At the top of a harvesting robot's tower, a steel rail on each side runs back to a sheet-metal column and steadies it. The rail's end needs something by which it can be screwed to the column, and undone when the column comes off.

Take as datum the point on the column's front that is level with the rail's centre and 15 mm in from the column's outer edge.

- The rail is 20 mm wide and 40 high, and ends square, 3 mm before the column. Its centre is 8 mm inboard of the datum.
- The column takes two 4.2 mm screws, straight above and below the datum, 72 mm apart. Their heads are 8 mm across.

Someone leaning on the column pulls with 200 N at each rail. Damp air. We build 100 a year, and left and right should be one shape.

A flat plate across the rail's end is enough. It is 3 mm S235, which fills the gap to the column and welds to the steel rail all round. Bare S235 rusts in damp air, so plate and rail are painted together after welding.

It is 90 mm tall. The screws sit 16 mm beyond the rail's top and bottom, so a driver reaches them past the rail, with 12 mm between head and tube. Each hole has 9 mm to the plate's end.

The plate is 34 mm wide: 20 mm inboard of the screws, which covers the rail and leaves 2 mm for the weld, and 14 mm outboard, which stops 1 mm short of the column's edge.

With 100 N on each screw, 16 mm from the rail, the bending stress is 1,600 / 51 = 31 MPa. The 4.8 mm holes let the column settle before the screws are tightened. Turned over, the plate fits the other side.

The model, in build123d:

```python
"""Rail tab."""

from functools import cache
from build123d import *

TAB_PITCH = 72
TAB_T = 3


def corners(size, centre=(0, 0)):
    return [(centre[0] + i * size[0] / 2, centre[1] + j * size[1] / 2) for i in (-1, 1) for j in (-1, 1)]


def pins(d, points, z0, z1, plane=Plane.XY, mode=Mode.ADD):
    with BuildSketch(plane.offset(z0)) as circles:
        with Locations(*points):
            Circle(d / 2)
    extrude(circles.sketch, z1 - z0, dir=plane.z_dir, mode=mode)


def holes(d, points, z0, z1, plane=Plane.XY):
    pins(d, points, z0, z1, plane, Mode.SUBTRACT)


def slab(points, z0, z1, plane=Plane.XY, mode=Mode.ADD):
    """Extrudes an outline; a third number on a point is a corner radius."""
    with BuildSketch(plane.offset(z0)) as outline:
        Polygon(*[p[:2] for p in points], align=None)
        for x, y, r in (p for p in points if len(p) == 3 and p[2]):
            fillet(outline.vertices().sort_by_distance((x, y, 0))[0], r)
    extrude(outline.sketch, z1 - z0, dir=plane.z_dir, mode=mode)


def block(size, z0, z1, centre=(0, 0), r=0, plane=Plane.XY, mode=Mode.ADD):
    a, b, c, d = corners(size, centre)
    slab([(*p, r) for p in (a, c, d, b)], z0, z1, plane, mode)


@cache
def make_rail_tab():
    with BuildPart() as tab:
        block((34, TAB_PITCH + 18), 0, TAB_T, (-3, 0), 3)
        holes(4.8, [(0, -TAB_PITCH / 2), (0, TAB_PITCH / 2)], 0, TAB_T)
    return tab.part


result = make_rail_tab()
```
